We need the left half of the outer shell for a 14 kg vertical take-off drone, 100 a year, good for 65 °C in the sun. Measure x aft from the nose and z up from the ground. The right half meets it on the centre plane. The body's lines reach 93 mm sideways and run from z 77 to 271; frames support them inside at x 58, 162, 335, 384, 619 and 880.

At the nose, z 140, a cone with a 12.2 mm socket 3.5 deep slips on. A tail cone butts at x 1,030 and laps 10 mm inside. Crosswise tubes of 20 and 12 mm pass at (447,226.5) and (550,219.5), and a row of power leads, 36 wide and 4.2 high, at (512,220.5). Seen from the side, separate panels with 12 mm corners fill (68,181)(308,215)(331,295)(35,295), (654,223)(843,221)(880,295)(635,295), (368,148)(368,40)(550,40)(550,148) and (725,117.5)(725,60)(869,60)(869,147.5).

A shell over a metre long, at 100 a year, can't pay for an injection tool. Vacuum forming needs one simple female tool, and ASA stands sunlight. Split on the centre plane, the half is at most 93 mm deep and has no undercut, so it lifts straight out.

The wall is 1.2 mm, since the frames hold the shape. The seam edge stops 0.08 mm short of the centre plane and leaves room for adhesive. The nose runs out into half of a 12 mm spigot, 3 mm long, so the cone's socket also holds both halves together.

After forming, a router cuts the four panel openings and the ways for the wing joint. These are 22 and 14 mm holes for the tubes and a 46 x 13 mm slot for the leads. They give at least 1 mm all round, so neither tube bears on the skin's edge. The rear edge ends at x 1,029.85, just short of the tail cone.

CAD program (CadQuery, mm):

```python
"""Left fuselage skin."""

import math
import cadquery as cq

SKIN = 1.2
SEAM = 0.08
HULL = [  # x, half width, top, bottom, fullness of the section
    (0, 0, 140, 140, 2.1), (8, 26, 164, 121, 2.1), (25, 44, 185, 108, 2.1), (60, 63, 208, 96, 2.2), (120, 79, 234, 85, 2.3),
    (200, 88, 254, 80, 2.4), (320, 93, 267, 77, 2.5), (450, 92, 271, 78, 2.6), (600, 86, 265, 89, 2.7), (750, 69, 257, 114, 2.7),
    (900, 51, 251, 146, 2.8), (1050, 35, 246, 175, 2.8), (1160, 28, 245, 190, 2.5), (1255, 23, 244, 198, 2.0)]
NOSE_Z = HULL[0][2]
TAIL_X = HULL[-1][0]
CONE_X = 1030
NECK_D, NECK_LENGTH = 12, 3  # spigot for the pitot cone
NOSE_HATCH = ((68, 181), (308, 215), (331, 295), (35, 295))  # openings as seen from the side: x, z
REAR_HATCH = ((654, 223), (843, 221), (880, 295), (635, 295))
OPENING_ROUND = 12
COOLER_BAY = ((725, 117.5), (725, 60), (869, 60), (869, 147.5))
SKIN_GAP = 0.15
JOINER_X = 447
JOINER_Z = 226.5
SLEEVE_D = 20
REAR_JOINER_X = 550
REAR_JOINER_Z = 219.5
REAR_JOINER_D = 12
PLUG_X = 512
PLUG_Z = 220.5  # the power leads' plug, outside the skin
WELL = ((368, 148), (368, 40), (550, 40), (550, 148))  # the belly panel round the turret


def blend(rows, at):
    """The row at a place between the given ones, on smooth curves that never overshoot them."""
    k = min(max(sum(r[0] <= at for r in rows) - 1, 0), len(rows) - 2)
    step = rows[k + 1][0] - rows[k][0]
    t = (at - rows[k][0]) / step

    def slope(j, i):
        near = [(rows[m + 1][i] - rows[m][i]) / (rows[m + 1][0] - rows[m][0]) for m in (j - 1, j) if 0 <= m < len(rows) - 1]
        return 2 * near[0] * near[-1] / (near[0] + near[-1]) if near[0] * near[-1] > 0 else 0

    return [(1 + 2 * t) * (1 - t) ** 2 * rows[k][i] + t * (1 - t) ** 2 * step * slope(k, i)
            + t * t * (3 - 2 * t) * rows[k + 1][i] + t * t * (t - 1) * step * slope(k + 1, i) for i in range(1, len(rows[0]))]


def rod_x(d, x, z=0):
    return cq.Solid.makeCylinder(d / 2, x[1] - x[0], cq.Vector(x[0], 0, z), cq.Vector(1, 0, 0))


HULL_CURVES = [(math.sqrt(x), *rest) for x, *rest in HULL]


def hull_point(x, angle, inset=0.0):
    """A point of the fuselage, so far inside its surface; the angle runs from the right side over the top."""
    def skin(x, a):
        half, top, bottom, n = blend(HULL_CURVES, math.sqrt(x))
        cos, sin = math.cos(math.radians(a)), math.sin(math.radians(a))
        r = (abs(cos) ** n + abs(sin) ** n) ** (-1 / n)
        return cq.Vector(x, half * r * cos, (top + bottom) / 2 + (top - bottom) / 2 * r * sin)

    base = max(x - inset, 0.1)
    for _ in range(4 if inset else 1):
        point = skin(base, angle)
        normal = (skin(base, angle + 0.01) - point).cross(skin(base + 0.01, angle) - point).normalized()
        base = max(x + inset * normal.x, 0.1)
    point = point - normal * inset
    return cq.Vector(x, point.y, point.z)


def hull_ring(x, inset=0.0):
    points = [hull_point(x, 10 * k - 90, inset) for k in range(36)]
    edge = cq.Edge.makeSpline(points, periodic=True, parameters=list(range(len(points) + 1)))
    return cq.Wire.assembleEdges([edge])


def hull_stations(inset=0.0):
    return [max(inset, 0) + 0.4, *(x for x in (TAIL_X * (k / 30) ** 1.7 for k in range(1, 31)) if x > 2 * inset)]


def hull(inset=0.0):
    """The fuselage as a solid, so far inside its surface."""
    return cq.Solid.makeLoft([hull_ring(x, inset) for x in hull_stations(inset)])


def opening(outline):
    """An opening as seen from the side, through the whole width."""
    return (
        cq.Workplane("XZ")
        .polyline(outline).close()
        .extrude(120, both=True)
        .edges("|Y").fillet(OPENING_ROUND)
    )


ROOT_HOLES = [  # x, z, length, width of the ways through the skin, under the fairing
    (JOINER_X, JOINER_Z, SLEEVE_D + 2, SLEEVE_D + 2), (PLUG_X, PLUG_Z, 46, 13), (REAR_JOINER_X, REAR_JOINER_Z, REAR_JOINER_D + 2, REAR_JOINER_D + 2)]


def fuselage_half():
    side = (
        cq.Workplane("XY")
        .box(NECK_LENGTH + CONE_X - SKIN_GAP, 120 - SEAM, 1000, centered=(False, False, True))
        .translate((-NECK_LENGTH, SEAM, 0))
    )
    half = (
        cq.Workplane(obj=hull())
        .union(cq.Workplane(obj=rod_x(NECK_D, (-NECK_LENGTH - 1, 5), z=NOSE_Z)))
        .cut(cq.Workplane(obj=hull(SKIN)))
        .cut(cq.Workplane(obj=rod_x(NECK_D - 2 * SKIN, (-20, 8), z=NOSE_Z)))
        .intersect(side)
    )
    for outline in (NOSE_HATCH, REAR_HATCH, WELL, COOLER_BAY):
        half = half.cut(opening(outline))
    for x, z, length, width in ROOT_HOLES:
        hole = cq.Workplane("XZ").center(x, z)
        hole = hole.slot2D(length, width) if length > width else hole.circle(width / 2)
        half = half.cut(hole.extrude(-120))
    return half


result = fuselage_half().mirror("XZ")
```
